One frame serves the pan and the tilt drive of a camera head, so 600 a year are needed. Origin: the output axis on the mounting face, z away from it, in mm.

- Tilt: a 47 bearing enters 5.3 from the mounting face. Pan: a 37.96 barrel reaches z = 7.5 and centres the frame.
- Wheel: 41 across, middle at z = 15.
- Worm: along x at y = −24.5, z = 15. Its two 11 × 5 bearings have inner faces at x = 10.5 and −10.7; the one at +x has a 12.5 × 1 outer flange. Beyond it the worm carries a belt pulley, 23 across from x = 23 to 32.
- M3 mounting screws: (0, −32.6), (±23, 21).
- M3 threads: board posts (−7, 31.5), (14, 31.5); plates on both worm supports' outer faces, y = −33, z = 10 and 20.
- Stop pins, 3 in diameter: (±24.9, −9.1). The tilt shaft's stop lug, which meets them, sweeps a radius of 26.8 at z = 9.1 to 11.1.
- A 2.6 harness passes at x = −28.9, y = 0.
- Room: x ±35, y −77 to 37.
- Worm thrust: 180 N.

Wheel and worm only mesh well if bore, pilot and worm seats keep their places, so the frame is milled from one block of 6061-T6. Both worm seats are reamed in one pass through two ears, which puts them in line.

The plate is 7.5 mm thick. A recess 5.3 mm deep grips the tilt bearing. The remaining 2.2 mm is bored to 38 mm, which makes the bearing's shoulder and also the pilot for the pan barrel. One frame thus fits both axes.

The ears are 5 mm thick and 19 mm wide. Thrust acts 7.5 mm above their root: 180 × 7.5 / (19 × 5² / 6) = 17 MPa. Beside the lower screw hole, where the ear is narrower, it stays under 30 MPa. A 21 mm radius cut clears the wheel between them.

Counterbores leave 4.4 mm under the mounting screws' heads. The plate narrows toward the ears, which makes room for the belt. A shallow notch lets the harness past.

The part in CadQuery (millimetres):

```python
"""Drive frame."""

import math
import cadquery as cq

M3 = 3
M3_CLEAR = 3.4
DOWEL_SEAT = 2.97
LEAD_IN = 0.4
CLOSE_FIT = 0.02
MODULE = 0.5
WHEEL_TEETH = 80
WORM_PD = 9
WHEEL_PD = MODULE * WHEEL_TEETH
WORM_Y, WORM_Z = -(WHEEL_PD + WORM_PD) / 2, 15
JOURNAL_D = 5
WORM_BEARING = (JOURNAL_D, 11, 5)  # 685
WORM_SEAT = WORM_BEARING[1] + CLOSE_FIT  # the flanged bearing is bonded in first, the other while a leaf spring on its ear's outer face presses it with 10 N, so the worm has no end play
WORM_FLANGE_SEAT = 13
WORM_FLANGE_T = 1
FRAME_T, FRAME_X, FRAME_Y, FRAME_R = 7.5, 28.5, 35.5, 5
FRAME_SHOULDER, FRAME_HIP, FRAME_WAIST, FRAME_CROWN = 25, -11, -19.5, 18
FRAME_PILOT = 38  # centres the frame on the pan housing within 0.02, so the centre distance needs no setting
FRAME_NOTCH_X, FRAME_NOTCH_R = -33, 5.5  # its edge keeps the harness outside the stop lug's sweep
FRAME_SCREWS = [(0, -32.6), (-23, 21), (23, 21)]
FRAME_CBORE, FRAME_GRIP = 6, 4.4
EAR_IN, EAR_OUT, EAR_Y0, EAR_Y1, EAR_TOP = 10.5, 15.5, -36.5, -17.5, 23.5
EAR_RELIEF_R = WHEEL_PD / 2 + MODULE + 0.5  # clears the wheel
EAR_SCREWS = [(-33, WORM_Z - 5), (-33, WORM_Z + 5)]
STOP_R = 26.5
STOP_ANGLE = 110
TILT_BEARING = (25, 47, 12)  # 6005
TILT_BEARING_OUT = 5.3  # stands so far into the drive frame
FRAME_CAP = TILT_BEARING[1] - 0.02  # N7: the bearing is pressed home on the frame's shoulder with retaining compound, which keeps it there when warm
AXIS_SCREWS = [(-7, 31.5), (14, 31.5)]


def polar(radius, degrees):
    return radius * math.cos(math.radians(degrees)), radius * math.sin(math.radians(degrees))


STOP_PINS = [polar(STOP_R, 90 + side * STOP_ANGLE) for side in (1, -1)]


def turned(*profile):
    """A body of revolution about z from (radius, z) corners."""
    return cq.Workplane("XZ").polyline(profile).close().revolve(360, (0, 0, 0), (0, 1, 0))


right = [(EAR_OUT, EAR_Y0), (EAR_OUT, FRAME_WAIST), (FRAME_X, FRAME_HIP), (FRAME_X, FRAME_SHOULDER), (FRAME_CROWN, FRAME_Y)]
top = cq.Workplane("XY", origin=(0, 0, FRAME_T))

frame = (
    cq.Workplane("XY")
    .polyline(right + [(-x, y) for x, y in reversed(right)])
    .close()
    .extrude(FRAME_T)
    .edges("|Z and (not <Y)")
    .fillet(FRAME_R + 0.5)
)
notch = cq.Workplane("XY").center(FRAME_NOTCH_X, 0).circle(FRAME_NOTCH_R).extrude(FRAME_T)
frame = frame.cut(notch)  # lets the harness in

ears = (
    top.pushPoints([(side * (EAR_IN + EAR_OUT) / 2, (EAR_Y0 + EAR_Y1) / 2) for side in (1, -1)])
    .rect(EAR_OUT - EAR_IN, EAR_Y1 - EAR_Y0)
    .extrude(EAR_TOP - FRAME_T)
)
frame = frame.union(ears)

frame = frame.cut(
    turned((0, 0), (FRAME_CAP / 2 + LEAD_IN, 0), (FRAME_CAP / 2, LEAD_IN), (FRAME_CAP / 2, TILT_BEARING_OUT),  # seat of the tilt bearing
           (FRAME_PILOT / 2, TILT_BEARING_OUT), (FRAME_PILOT / 2, FRAME_T), (0, FRAME_T))  # pilot for the pan housing
)
frame = frame.cut(top.circle(EAR_RELIEF_R).extrude(EAR_TOP))

frame = (
    frame.copyWorkplane(top)
    .pushPoints(FRAME_SCREWS)
    .cboreHole(M3_CLEAR, FRAME_CBORE, FRAME_T - FRAME_GRIP, FRAME_T)
    .pushPoints(AXIS_SCREWS)
    .hole(M3, FRAME_T)
    .pushPoints(STOP_PINS)
    .hole(DOWEL_SEAT, FRAME_T)
)
frame = (
    frame.copyWorkplane(cq.Workplane("YZ", origin=(EAR_OUT, 0, 0)))
    .pushPoints([(WORM_Y, WORM_Z)])
    .cboreHole(WORM_SEAT, WORM_FLANGE_SEAT, WORM_FLANGE_T, 2 * EAR_OUT)
    .pushPoints(EAR_SCREWS)
    .hole(M3, 2 * EAR_OUT)
)

result = frame
```
